- Short lower arm of a steering handle. It links the handle's fold pivot to its upright tube.
- Datum: the pivot axis.
- The upright tube is 50 x 50 x 3 mm and leans back 4 degrees. Its middle line starts 98 mm behind and 108 mm above the pivot.
- Two side plates, with inner faces 50 mm apart, run from the pivot to the upright tube and are welded to this part.
- A stop bar between the plates reaches out to 46 mm from the pivot, on nearly the same line as this part. A 12 mm sensor goes through the bar and ends 69 mm from the pivot; its lead continues into the handle.
- A 7 mm cable comes from the machine, in front, and must also get inside.
- Someone may pull with 500 N, 0.65 m above the joint.
- 150 a year, used outdoors.

The arm has to carry bending and hide two cables, so it is a tube. I use the upright's own section, 50 x 50 x 3 mm in S355. It fits between the side plates without packing, and 500 N at 0.65 m gives about 41 MPa.

The two tubes meet at 38 degrees. Each is sawn at half of that, 19 degrees, so the cut faces match all round and the inside stays open for the cables.

The lower end is cut square, 55 mm from the pivot. That clears the stop bar by several millimetres, while the sensor's tail and lead reach into the open end and are protected there. The cable from the machine enters by a 20 mm hole in the front face, 85 mm from the pivot. Its bare steel edge would chafe the cable each time the handle folds, so I line it with a grommet for a 20 mm hole in a 3 mm wall, in EPDM rubber for outdoor use. The grommet's 14 mm bore is twice the cable's 7 mm, which lets the cable come in at a slant. It goes in after painting, before the cable. Sawing and one drilled hole in a jig are all the work before welding.

CAD program (build123d, mm):

```python
"""Tiller crank.

The pivot's axis is Y, through the origin. The arm is drawn along Z, which leans back 42 degrees in place; its front face is on -X.
"""

import math
from build123d import *

TILLER_PIVOT = (1502, 737)
TILLER_KNEE = (1600, 845)
TILLER_LEAN = 4
TILLER_TUBE = (50, 50, 3, 6)
CRANK_START, CRANK_HOLE = 55, (85, 20)  # from the pivot; the hole takes a grommet with a 14 mm bore
DOWN = (Align.CENTER, Align.CENTER, Align.MAX)


def heading(a, b):
    return math.degrees(math.atan2(b[1] - a[1], b[0] - a[0]))


def plate(sketch, thick):
    extrude(sketch, amount=thick, dir=(0, 0, 1))


def box_tube(section, long, start=0):
    wide, deep, wall, corner = section
    with BuildSketch() as sketch:
        RectangleRounded(wide, deep, corner)
        RectangleRounded(wide - 2 * wall, deep - 2 * wall, corner - wall, mode=Mode.SUBTRACT)
    plate(Pos(0, 0, start) * sketch.sketch, long)


def mitre(z, angle, keep):
    """Saws a tube off through its axis at z; a positive angle leaves the cut lower on the +X side."""
    split(bisect_by=Plane((0, 0, z), z_dir=(math.sin(math.radians(angle)), 0, math.cos(math.radians(angle)))), keep=keep)


def aim(at, way, across=None):
    """A place whose z points along way."""
    return Location(Plane(origin=at, x_dir=across, z_dir=way))


def sink(d, deep, *places):
    with Locations(*places):
        Cylinder(d / 2, deep, align=DOWN, mode=Mode.SUBTRACT)


KNEE = (TILLER_KNEE[0] - TILLER_PIVOT[0], TILLER_KNEE[1] - TILLER_PIVOT[1])
CRANK_LONG, KNEE_MITRE = math.hypot(*KNEE), (90 - TILLER_LEAN - heading((0, 0), KNEE)) / 2

with BuildPart() as part:
    box_tube(TILLER_TUBE, CRANK_LONG, CRANK_START)
    mitre(CRANK_LONG, -KNEE_MITRE, Keep.BOTTOM)
    sink(CRANK_HOLE[1], TILLER_TUBE[2], aim((-TILLER_TUBE[0] / 2, 0, CRANK_HOLE[0]), (-1, 0, 0)))

result = part.part
```
